A hanging welding arm carries its own wire spool beside its turret, and this part holds it. Positions are from the spool's axis: up, and sideways toward the turret's pad.

- Turret pad: 68 × 40 mm, flat, with two M8 threads 319 mm up, at 32 and 68 mm sideways.
- Spool holder: a spindle fixed by one M12 screw on the axis.
- Spool, holder and cover weigh about 17 kg, centred 64 mm out from the mounting face.
- The spool's cover has two M5 screws: 48 mm up at 10 mm sideways, and 120 mm up at 50 mm sideways.
- A hose holder with an M6 stud, 10 mm long, goes into an edge 273 mm up, pointing away from the pad's side.
- The turret turns at up to 200°/s, which throws the spool outward with about 60 N.
- 40 a year.

Everything fastens in one plane, so a flat plate will do, with no bend and no weld. I cut it from 10 mm S235. The neck to the turret is 64 mm wide, which fits the 68 mm pad; below, the plate swings sideways to the spool's axis and ends in a head 100 mm wide behind the spindle. A 60 mm radius keeps the turn free of a sharp inside corner.

The neck bends out of its plane. The weight makes 170 N × 0.069 m = 12 N·m and the throw 60 N × 0.319 m = 19 N·m. The two act against each other, but I add them to leave room for jolts: across the two 9 mm screw holes 46 mm is left, and the stress is 31,000 / (46 × 10² / 6) = 40 MPa.

The 10 mm thickness also lets the hose holder's M6 thread go straight into the edge, 12 mm deep. The cover's two holes are tapped in the plate, and the whole is powder coated.

The part in build123d (millimetres):

```python
"""Spool bracket. Drawn about the spool's axis and upside down: x runs sideways toward the turret's pad, y runs down, and z = 0 is the spool's side."""

import math
from build123d import *

PX = (1, 0, 0)
MX = (-1, 0, 0)
PY = (0, 1, 0)
PZ = (0, 0, 1)
MZ = (0, 0, -1)
CUT = Mode.SUBTRACT


def spot(point, z=PZ, x=None):
    """A place whose z axis points along z."""
    return Location(Plane(point, x_dir=x or (PY if abs(z[0]) == 1 else PX), z_dir=z))


def row(count, pitch):
    return [(k - (count - 1) / 2) * pitch for k in range(count)]


PITCH = {3: 0.5, 4: 0.7, 5: 0.8, 6: 1, 8: 1.25, 10: 1.5, 12: 1.75, 16: 2, 20: 2.5}
CLEAR = {3: 3.4, 4: 4.5, 5: 5.5, 6: 6.6, 8: 9, 10: 11, 12: 13.5, 16: 17.5, 20: 22}
SPOOL_PAD = (-20, 216)
SPOOL_PAD_HOLES = row(2, 36)
SPOOL_AT = (-70, 535)
SPOOL_BAR_T = 10
SPOOL_GUARD_HOLES = [(10, -48), (50, -120)]
HOLDER_Z = 262


def rod(d, z0, z1, mode=Mode.ADD):
    with Locations((0, 0, (z0 + z1) / 2)):
        Cylinder(d / 2, abs(z1 - z0), mode=mode)


def bore(d, z0, z1):
    rod(d, z0, z1, CUT)


def holes(points, d, z0, z1):
    with Locations(*points):
        bore(d, z0, z1)


def outline(points):
    """A face through (x, y) corners; a third figure rounds that corner."""
    with BuildSketch() as s:
        area = sum(a[0] * b[1] - b[0] * a[1] for a, b in zip(points, points[1:] + points[:1]))
        Polygon(*[p[:2] for p in (points if area > 0 else points[::-1])], align=None)
        for p in points:
            if len(p) > 2:
                fillet(s.vertices().sort_by_distance((p[0], p[1], 0))[0], p[2])
    return s.sketch


def spun(points, mode=Mode.ADD):
    """A (radius, z) profile turned about z."""
    add(Solid.revolve(Plane.XZ * outline(points).face(), 360, Axis.Z), mode=mode)


def prism(face, z0, z1, mode=Mode.ADD, taper=0):
    """A sketch drawn from z0 to z1; with taper it narrows toward z1."""
    add(extrude(Pos(0, 0, z0) * face, abs(z1 - z0), dir=PZ if z1 > z0 else MZ, mode=Mode.PRIVATE) if not taper else
        Solid.extrude_taper((Pos(0, 0, z0) * face).face() if z1 > z0 else -(Pos(0, 0, z0) * face).face(), (0, 0, z1 - z0), taper), mode=mode)


def tapped(places, size, depth):
    """Blind threads below each place, with the tap drill's run-out and point."""
    drill, foot = (size - PITCH[size]) / 2, depth + 2 * PITCH[size]
    with Locations(*places):
        spun([(0, 0), (size / 2, 0), (size / 2, -depth), (drill, -depth), (drill, -foot), (0, -foot - drill / math.tan(math.radians(59)))], CUT)


x, z = SPOOL_PAD[0] - SPOOL_AT[0], SPOOL_PAD[1] - SPOOL_AT[1]
with BuildPart() as p:
    prism(outline([(x - 32, z - 20, 6), (x + 32, z - 20, 6), (x + 32, -120, 60), (45, 45, 30), (-45, 45, 30), (-45, -40, 30), (x - 32, -130, 60)]), 0, SPOOL_BAR_T)
    holes([(x + dx, z) for dx in SPOOL_PAD_HOLES], CLEAR[8], 0, SPOOL_BAR_T)
    bore(CLEAR[12], 0, SPOOL_BAR_T)
    holes(SPOOL_GUARD_HOLES, 5, 0, SPOOL_BAR_T)
    tapped([spot((x - 32, HOLDER_Z - SPOOL_AT[1], SPOOL_BAR_T / 2), MX)], 6, 12)

result = p.part
```
